The elbow of a robot arm is driven from one side. On the other side it needs a hollow stub that runs in a bearing in the upper arm's fork and lets the cables through.

All sizes are in mm from the floor of the stub's seat in the elbow, z outward. The seat is an 85 bore, 2 deep, round a 54 cable way, with six M4 threads on a 63 circle. The fork begins at z = 4 with a 94 way. Its bearing, 80 x 100 x 10, must sit from z = 14 to 24, and the stub has to locate its inner ring both ways. The ring's outside is 85.6, with a seal next to it. A 16 mm bundle leaves the stub and turns across its open end from z = 34 outward.

Peak radial load is 2.5 kN; the joint swings through 276°. It warms in use. 600 a year.

I make it a cup, turned from C45 tube with pilot and bearing seat in one chucking, so that they run true to each other. Steel grows with the bearing's ring, so the 0.02 mm press fit stays the same when the joint warms.

The pilot is 84.88 mm and runs up to z = 14, where it forms the bearing's shoulder. At that size it backs the inner ring but stays off the seal. A circlip in a 76.5 mm groove holds the other side.

The bore is 72 mm, so the M4 heads on their 63 mm circle lie inside the cup, and 2.25 mm of wall is left under the groove. The floor is 6 mm thick. At 5 kN each the six screws hold 6 × 5 × 0.15 = 4.5 kN by friction, against 2.5.

The cup ends at 32.6 mm with a 1 mm chamfer inside, where the leads turn. Blackening alone hardly guards it from rust, so it is oiled afterwards; the face that meets the elbow is wiped clean of oil before assembly, for its friction.

The model, in CadQuery:

```python
"""J3 journal."""

import cadquery as cq

LEAD_IN = 0.5  # chamfer at every seat and spigot
BIG_SLIP = 0.12
CLEAR = {2.5: 2.9, 3: 3.4, 4: 4.5, 5: 5.5, 6: 6.6, 8: 9, 10: 11}
J3_BEARING = dict(bore=80, wide=10, grip=0.02, groove=76.5, clip=2.5)  # with its journal's oversize (m5) and the groove and thickness of its retaining ring
J3_BEARING_X = 75
HUB_X = 63
J3_JOURNAL_D = 85
J3_JOURNAL_CIRCLE = 63
J3_JOURNAL_SCREWS = 6
J3_WAY_D = 54

C = LEAD_IN


def bearing_neck(bearing, z, end):
    """A journal's seat from its shoulder at z, with the circlip's groove."""
    r, groove, top = (bearing["bore"] + bearing["grip"]) / 2, bearing["groove"] / 2, z + bearing["wide"]
    clip_end = top + bearing["clip"] + 0.15
    return [(r, z), (r, top), (groove, top), (groove, clip_end), (r, clip_end), (r, end - C), (r - C, end)]


def cup_journal(bearing, outer, way, floor, bore, shoulder, long):
    way_r, outer_r, bore_r = way / 2, (outer - BIG_SLIP) / 2, bore / 2
    return [
        (way_r, C),
        (way_r + C, 0),
        (outer_r - C, 0),
        (outer_r, C),
        (outer_r, shoulder),
        *bearing_neck(bearing, shoulder, long),
        (bore_r + 1, long),
        (bore_r, long - 1),
        (bore_r, floor),
        (way_r + C, floor),
        (way_r, floor - C),
    ]


J3_JOURNAL_X = HUB_X - 2
J3_JOURNAL_FLOOR = 6
J3_JOURNAL = cup_journal(J3_BEARING, J3_JOURNAL_D, J3_WAY_D, J3_JOURNAL_FLOOR, 72, J3_BEARING_X - J3_JOURNAL_X, 32.6)

piece = cq.Workplane("XZ").polyline(J3_JOURNAL).close().revolve(360, (0, 0, 0), (0, 1, 0))

screws = (
    cq.Workplane("XY")
    .polarArray(J3_JOURNAL_CIRCLE / 2, 0, 360, J3_JOURNAL_SCREWS)
    .circle(CLEAR[4] / 2)
    .extrude(J3_JOURNAL_FLOOR)
)

result = piece.cut(screws)
```
